The boom of a 45 t reach stacker turns on two pins, and this part connects the boom to one of them. Sizes are from the pin's axis, with the boom level.

Above it is the boom's bracket, a flat steel floor 40 thick with its underside 230 up. At this place the floor reaches from 330 behind the axis to 535 ahead. On the axis sits a steel sleeve, 240 in outside diameter and 168 long, which holds the bush; the part has to hold the sleeve at mid-length. On either side stand the frame's lugs, 170 apart.

With a full load the pin brings about 600 kN along the boom and 600 kN square to it, both at once. The boom swings through 60° some hundreds of times a day. We need 800 a year.

Together the two forces make 850 kN. They are held by one flat plate of S355, 60 thick, in line with the middle of the sleeve, so that nothing twists.

Round the sleeve I leave a rim with a radius of 180. At its narrowest it has 60 of steel on each side of the hole, 7,190 mm² in all, and 850 kN makes 118 MPa there even without the sleeve's help. That is moderate enough for a load that comes back all day.

Upwards the plate widens to 700, from 300 behind the axis to 400 ahead, inside the edges of the floor, so that there is room for a weld all round. The force along the boom bends this root with 600 kN × 0.23 m = 138 kN m, which is only 28 MPa.

The hole is 0.2 larger than the sleeve. The sleeve can thus be lined up before it is welded in and trued afterwards. The plate's outline needs cutting only. The hole needs more: a flame cut through 60 of steel strays by about a millimetre, far more than this 0.2, and the sleeve might not go in. So the hole is cut about 6 too small and then bored to 240.2.

The model, in CadQuery:

```python
"""Pivot ear."""

import math
import cadquery as cq


def polar(r, angle):
    return r * math.cos(math.radians(angle)), r * math.sin(math.radians(angle))


def touch(point, r, way):
    """Where a line from point touches a circle of radius r round the origin."""
    u, v = point
    return polar(r, math.degrees(math.atan2(v, u) + way * math.acos(r / math.hypot(u, v))))


LUG_T = 60
BOSS_D = 240
WELD_GAP = 0.2
HORN_Z = 230
HORN_Y = (-330, 420, 1000)
EAR_R = 180

top = [(HORN_Y[1] - 20, HORN_Z), (HORN_Y[0] + 30, HORN_Z)]

result = (
    cq.Workplane("YZ")
    .moveTo(*top[0])
    .lineTo(*top[1])
    .lineTo(*touch(top[1], EAR_R, 1))
    .threePointArc((0, -EAR_R), touch(top[0], EAR_R, -1))
    .close()
    .moveTo(0, 0)
    .circle((BOSS_D + WELD_GAP) / 2)
    .extrude(LUG_T / 2, both=True)
)
```
